- The lower tip of a drone's landing leg, which meets gravel and forest track.
- Datum: the floor, and the front edge of the leg's end face.
- The leg ends 12 mm above the floor in a streamlined outline, 51 mm long and 13 mm wide.
- A carbon rod, 8 mm across, comes out of the leg. Its end is centred 20.6 mm behind the leg's front edge and 5 mm above the floor. It leans 11°, forward going up.
- The rod carries the landing load: 147 N, from 15 kg at 2 g on two legs.
- Used from -10 to +40 °C.
- Two per aircraft, 300 a year.

The foot takes knocks and wear, so I choose PETG, which is tougher than ASA and prints as easily. At 300 a year a mould isn't worth its cost.

Its top matches the leg's outline, so the glued joint is smooth. From there it tapers to a sole about 39 mm long and 10 mm wide, with the front drawn back more than the rear.

The rod stands in an 8.2 mm blind hole with at least 4 mm of solid plastic under it. The load therefore goes straight from the ground into the rod and not through the glue. The wall beside the hole is about 1.7 mm at its thinnest, and it only has to guide the rod.

The foot is printed on its flat top face. The small sole is a compromise: it keeps the leg slim in flight, but it will sink into soft ground.

CAD program (FreeCAD, mm):

```python
"""Foot. z runs up from the floor and y runs aft; the front edge of the leg's end face is at y = 378.4, and x = 0 is the middle of the width."""

import FreeCAD as App
import Part
from FreeCAD import Vector
from math import sqrt

PLAY = 0.2  # in laser-cut, routed and printed holes
SYMMETRIC = [(0, 0), (0.0125, 0.0155), (0.05, 0.029), (0.1, 0.038), (0.18, 0.0455), (0.26, 0.0475), (0.34, 0.045)]
FOOT = [(12, 380, 428, 2.2), (5, 382, 427, 2.2), (0, 387, 423, 2)]
LEG_WALL = 1.2
LEG_ROD_D = 8
LEG_ROD_FOOT = (399, 5)
LEG_ROD_RAKE = 11


def spline(points, ends, steps):
    """A smooth cubic through the points at the parameters in steps, with the derivatives in ends at its two ends."""
    knots = [steps[0]] * 3 + steps + [steps[-1]] * 3
    first = points[0] + ends[0] * ((steps[1] - steps[0]) / 3)
    last = points[-1] - ends[1] * ((steps[-1] - steps[-2]) / 3)

    # each pole is q - r * the next pole
    rows = [(first, 0)]
    for i in range(1, len(points) - 1):
        k0, k1, k2, k3, k4 = knots[i + 1:i + 6]
        before = (k3 - k2) ** 2 / ((k3 - k1) * (k3 - k0))
        after = (k2 - k1) ** 2 / ((k3 - k1) * (k4 - k1))
        q, r = rows[-1]
        pivot = 1 - before - after - before * r
        rows.append(((points[i] - q * before) * (1 / pivot), after / pivot))

    # from the last pole to the first
    poles = [points[-1], last]
    for q, r in rows[::-1]:
        poles.append(q - poles[-1] * r)
    poles.append(points[0])

    curve = Part.BSplineCurve()
    curve.buildFromPolesMultsKnots(poles[::-1], [4] + [1] * (len(steps) - 2) + [4], steps, False, 3)
    return curve.toShape()


def flank(curve, row, side, grow=0):
    """One side of an aerofoil in the plane z = span, offset by grow: the curve from the nose, and the two ends of the straight behind it."""
    span, nose, tail, thick = row
    chord = tail - nose
    base = [Vector(h * chord * thick, f * chord, 0) for f, h in curve] + [Vector(0, chord, 0)]
    ways = [Vector(1, 0, 0)]
    for a, b, c in zip(base, base[1:], base[2:-1]):
        ways.append(((b - a).normalize() + (c - b).normalize()).normalize())
    ways += [(base[-1] - base[-2]).normalize()] * 2
    points = [Vector(side * (p.x + grow * w.y), nose + p.y - grow * w.x, span) for p, w in zip(base, ways)]
    steps = [sqrt(f) for f, _ in curve]
    ends = [
        Vector((points[1].x - points[0].x) / steps[1], 0, 0),
        Vector(side * ways[-1].x / ways[-1].y, 1, 0) * (2 * steps[-1] * chord),
    ]
    return spline(points[:-1], ends, steps), points[-2], points[-1]


def aerofoil(curve, row, grow):
    """A closed section, grown all round, with a round trailing edge."""
    span, nose, tail, thick = row
    left, left_start, left_end = flank(curve, row, -1, grow)
    right, right_start, right_end = flank(curve, row, 1, grow)
    tip = Part.Arc(left_end, Vector(0, tail + grow, span), right_end).toShape()
    return Part.Wire([
        left,
        Part.LineSegment(left_start, left_end).toShape(),
        tip,
        Part.LineSegment(right_end, right_start).toShape(),
        right,
    ])


def strut(rows, grow):
    """A streamlined upright body through rows of height, leading edge, trailing edge and thickness."""
    return Part.makeLoft([aerofoil(SYMMETRIC, row, grow) for row in rows], True, False, False, 8)


def leg_rod_hole():
    lean = App.Rotation(Vector(1, 0, 0), LEG_ROD_RAKE).multVec(Vector(0, 0, 1))
    return Part.makeCylinder((LEG_ROD_D + PLAY) / 2, 60, Vector(0, *LEG_ROD_FOOT), lean)


foot = strut(FOOT, LEG_WALL + 0.4)
foot = foot.cut(leg_rod_hole())

result = foot
Part.show(result)
```
